A small helicopter's tail pitch is set by a 3 mm rod that spins at 6,300 rpm and is pushed along its axis with up to 60 N; this piece stands still, holds the rod's 3 × 10 × 4 mm ball bearing and takes the push from a forked crank. Measured from the rod's axis, the fork's inner faces lie 8.4 mm above and below and its back 14 mm to one side, and a steel pin of 2 mm diameter reaches inward from each face to 6.4 mm from the axis, moving up to 3 mm sideways as the crank swings. One is fitted per aircraft, 60 a year.

The push must reach the rod without bending it, so the two pins have to act equally above and below the axis. I give each its own slot in the top and bottom edges, both in the bearing's middle plane.

The slots are 2.06 mm wide for the 2 mm pins and run across the full 14 mm, so the pins can move sideways as the crank swings. They are 2.1 mm deep. That leaves 0.2 mm at the pins' ends and 1.9 mm of contact, or 30/(2 × 1.9) = 8 MPa. Phosphor bronze slides well on steel pins at that pressure.

The body is milled to 14 × 16.6 × 6 mm, which leaves 0.1 mm to each face of the fork. The bearing is pressed in over retaining compound from one face, 5 mm deep, against a 1 mm lip. The lip takes the push one way only; the other way the compound holds it, at 60/(π × 10 × 4) = 0.5 MPa in shear, which is little for it. Between seat and slot 1.2 mm of metal remains, so the height is used up. The fork's faces also keep the carrier from turning with the rod: the pins would slide along their slots, but after about 1° the carrier's edges meet the fork.

The model, in CadQuery:

```python
"""Carrier. Holds the pitch rod's bearing; the crank's two pins run in its slots, above and below the axis, so that the rod is not bent.
The origin is the bearing's middle; the rod's axis lies on z, and up is +y."""

import cadquery as cq

B623 = (3, 10, 4)
CARRIER_T = 6
CARRIER_HALF = 8.3
LEAD_IN = 0.4
TIGHT = 0.01

CARRIER_SLOT = (2.06, 2.1)

carrier = (
    cq.Workplane("XY")
    .box(14, 2 * CARRIER_HALF, CARRIER_T)
    .edges("|Z")
    .fillet(2)
)

# A bearing's seat, with its lead-in.
carrier = (
    carrier.faces(">Z")
    .workplane(origin=(0, 0, 0))
    .cboreHole(2 * 4.2, B623[1] - TIGHT, (CARRIER_T + B623[2]) / 2)
    .faces(">Z")
    .edges(cq.selectors.RadiusNthSelector(-1))
    .chamfer(LEAD_IN)
)

slots = (
    cq.Workplane("YZ")
    .pushPoints([(s * CARRIER_HALF, 0) for s in (-1, 1)])
    .rect(2 * CARRIER_SLOT[1], CARRIER_SLOT[0])
    .extrude(10, both=True)
)

result = carrier.cut(slots)
```
